- Joins one end of each of a motor's twelve coils into the common star point.
- Wires: twelve ends of 1.06 mm enamelled copper, parallel to the motor's axis, at 78.4 mm radius and 30° apart.
- Holder: a plastic ring with a groove 1.6 mm wide at the floor, 4.5 mm deep, at 79.4 mm mean radius. The wires come up along the groove's inner side, each in a 1.5 mm hole that cuts into the groove's wall, so that the strip has the groove's floor to itself but for the holes' edges. Other live conductors lie in grooves 3.6 mm further out.
- Current: 5.9 A from each coil at rated load, about 25 A for short peaks. Neighbouring coils belong to different phases, so three in a row add up to zero.
- Casting resin will stand 7 mm above the holder's rim and must cover everything by 1 mm.
- Runs at 125 °C. 6,000 a year.

Because three neighbouring coils cancel, no stretch of this bar carries much more than one coil's current. A strip of 1 × 4 mm then sees 5.9 / 4 = 1.5 A/mm² at rated load and about 6 at peak. Copper is chosen for conduction and because the wires braze to it.

The bar is blanked flat, tabs included, and rolled the easy way, across its 1 mm thickness, to a hoop of 79.4 mm mean radius. A full ring cut from sheet would waste its whole middle. The hoop covers 354° and stays open, with the gap between two tabs, so it needs no joint of its own.

Twelve tabs, 4 mm wide, rise 6.5 mm above the strip, each behind one wire. With the strip 0.5 mm below the holder's rim, they stand 6 mm clear. Brazing tongs can grip tab and wire there without touching plastic, and 1 mm of resin still covers the tips.

The part in CadQuery (millimetres):

```python
"""Star bar."""

import math
import cadquery as cq

TEETH = 12
TAIL_Y = 9.5
WIRE_D = 1.06
BAR_T, BAR_H, BAR_ARC, BAR_START, STAR_R = 1, 4, 354, 273, 79.4  # bus bars
TAB_H, TAIL_TAB, TAB_CORNER = 6.5, 4, 0.5  # the tabs stand 6 clear of the carrier, for the brazing tongs
TOOTH_ANGLES = [(k + 0.5) * 360 / TEETH for k in range(TEETH)]


def bar_tabs():
    """The bar's tabs: angle from its start. The tails rise on the inner side of the bar."""
    tail = math.degrees(math.asin(-TAIL_Y / (STAR_R - (BAR_T + WIRE_D) / 2)))
    return sorted((180 - angle - tail - BAR_START) % 360 for angle in TOOTH_ANGLES)


def bar_tab(width):
    """A tab at +x, on a foot that sits within the hoop."""
    foot = width / 2 + 2 * TAB_CORNER
    top = BAR_H + TAB_H
    return (
        cq.Workplane("YZ", origin=(STAR_R, 0, 0))
        .polyline([
            (-foot, 0), (foot, 0), (foot, BAR_H), (width / 2, BAR_H),
            (width / 2, top), (-width / 2, top), (-width / 2, BAR_H), (-foot, BAR_H),
        ])
        .close()
        .extrude(0.8 * BAR_T, both=True)
        .edges("|X")
        .edges(cq.selectors.BoxSelector(
            (STAR_R - BAR_T, -width / 2 - TAB_CORNER, BAR_H - 1),
            (STAR_R + BAR_T, width / 2 + TAB_CORNER, top + 1),
        ))
        .fillet(TAB_CORNER)
    )


def bus_bar():
    """An open hoop of copper strip that begins at +x, with a tab for each wire."""
    bar = (
        cq.Workplane("XZ")
        .center(0, 0)
        .moveTo(STAR_R, BAR_H / 2)
        .rect(2 * BAR_T, BAR_H)
        .revolve(BAR_ARC, (0, 0, 0), (0, 1, 0))
    )
    tab = bar_tab(TAIL_TAB)
    for angle in bar_tabs():
        bar = bar.union(tab.rotate((0, 0, 0), (0, 0, 1), angle))
    ring = (
        cq.Workplane("XY")
        .circle(STAR_R + BAR_T / 2)
        .circle(STAR_R - BAR_T / 2)
        .extrude(BAR_H + TAB_H + 1)
    )
    return bar.intersect(ring)


result = bus_bar()
```
